Background: the innermost drive tube of a robot's wrist is coupled straight to its motor at the rear of the arm. This part spaces the motor off the arm, centres it, and carries the tube's rear bearing.

Requirements, with z = 0 on the arm's rear plate and z toward the motor:
1. Plate: 10 thick, bore 80, four M6 threads on a 100 circle.
2. Motor: flange at z 66, spigot 80 x 6, four holes on 100, mass 5 kg.
3. Bearing 20 x 37 x 9, from z −6 to 3, held both ways.
4. Coupling: 40 in diameter, from z 8 to 56. Its two M4 clamp screws, at z 14.5 and 49.5, lie 14 beside the axis and must be tightened after the motor is on.
5. Peak torque 8 N m, up to 2,700 rpm.
6. Dust must stay out. 450 pieces a year.

Everything here is round and on one axis, so I turn it from 6061 and drill it afterwards. It is 118 across, which covers the motor's bolt circle.

An 80 spigot, 8 long, centres it in the plate, and an 80 recess at the other end takes the motor. The bearing sits mostly inside the spigot, between a 2 mm lip with a 33.4 hole and a snap ring. A 68 bore leaves 14 mm round the coupling.

Four plain 7 mm holes run the whole length. Long screws pass through motor flange and lantern into the plate, so the lantern needs no threads for them.

The clamp screws are reached through two 9 mm holes in line with them, at z 14.5 and 49.5. Their outer ends are tapped M10 x 1, and screw plugs close them once the coupling is tight. There are no other openings in the side, which keeps dust out.

The model, in CadQuery:

```python
"""Motor lantern."""

import cadquery as cq

PLUG_PITCH = 1  # screw plugs, DIN 906
PLAY = 0.04
RING_TIGHT = 0.0105
SEAT_PLAY = 0.02
CLIP_GROOVE, CLIP_THICKNESS = 38, 1.5  # snap rings SB


def stepped(start, *steps, lead=0.5, inside=False):
    """The line (r, z) of a shaft or bore through steps (d, up to z), with a chamfer on each outer corner."""
    sign, line = -1 if inside else 1, []
    for k, (d, end) in enumerate(steps):
        r, edge = d / 2, d / 2 - sign * lead
        line += [(edge, start), (r, start + lead)] if k == 0 or sign * (d - steps[k - 1][0]) > 0 else [(r, start)]
        line += [(r, end - lead), (edge, end)] if k == len(steps) - 1 or sign * (d - steps[k + 1][0]) > 0 else [(r, end)]
        start = end
    return line


MOTOR_SPIGOT, MOTOR_CIRCLE, MOTOR_SHAFT_LENGTH = 80, 100, 40
LANTERN = 66
BEARINGS = {"6904": (20, 37, 9)}
LANTERN_SEAT = -6
COUPLING_ENDS, COUPLING_HUB, CLAMP_SCREW_X = (-32, 16), 13, -14
CLAMP_SCREWS = (COUPLING_ENDS[0] + COUPLING_HUB / 2, COUPLING_ENDS[1] - COUPLING_HUB / 2)
COUPLING_Z = LANTERN - MOTOR_SHAFT_LENGTH - 2
ACCESS_AT = [(CLAMP_SCREW_X, COUPLING_Z - z) for z in CLAMP_SCREWS]

outside = stepped(LANTERN_SEAT - 2, (MOTOR_SPIGOT - PLAY, 0), (118, LANTERN))
bore = stepped(
    LANTERN_SEAT - 2,
    (33.4, LANTERN_SEAT),
    (37 - RING_TIGHT, 7),
    (68, LANTERN - 8),
    (MOTOR_SPIGOT + SEAT_PLAY, LANTERN),
    inside=True,
)
blank = cq.Workplane("XZ").polyline(outside + bore[::-1]).close().revolve(360, (0, 0, 0), (0, 1, 0))

# The groove of the retaining ring that bears on the bearing
clip_groove = (
    cq.Workplane("XY", origin=(0, 0, LANTERN_SEAT + BEARINGS["6904"][2]))
    .circle(CLIP_GROOVE / 2)
    .extrude(CLIP_THICKNESS + 0.1)
)

motor_holes = (
    cq.Workplane("XY", origin=(0, 0, -1))
    .polarArray(MOTOR_CIRCLE / 2, 45, 360, 4)
    .circle(7 / 2)
    .extrude(LANTERN + 1)
)

access_holes = (
    cq.Workplane("XZ", origin=(0, 58.4, 0))
    .pushPoints(ACCESS_AT)
    .circle((10 - PLUG_PITCH) / 2)
    .extrude(31)
)
access_plugs = (
    cq.Workplane("XZ", origin=(0, 58.4, 0))
    .pushPoints(ACCESS_AT)
    .circle(10 / 2)
    .extrude(12)
)

result = blank.cut(clip_groove).cut(motor_holes).cut(access_holes).cut(access_plugs)
```
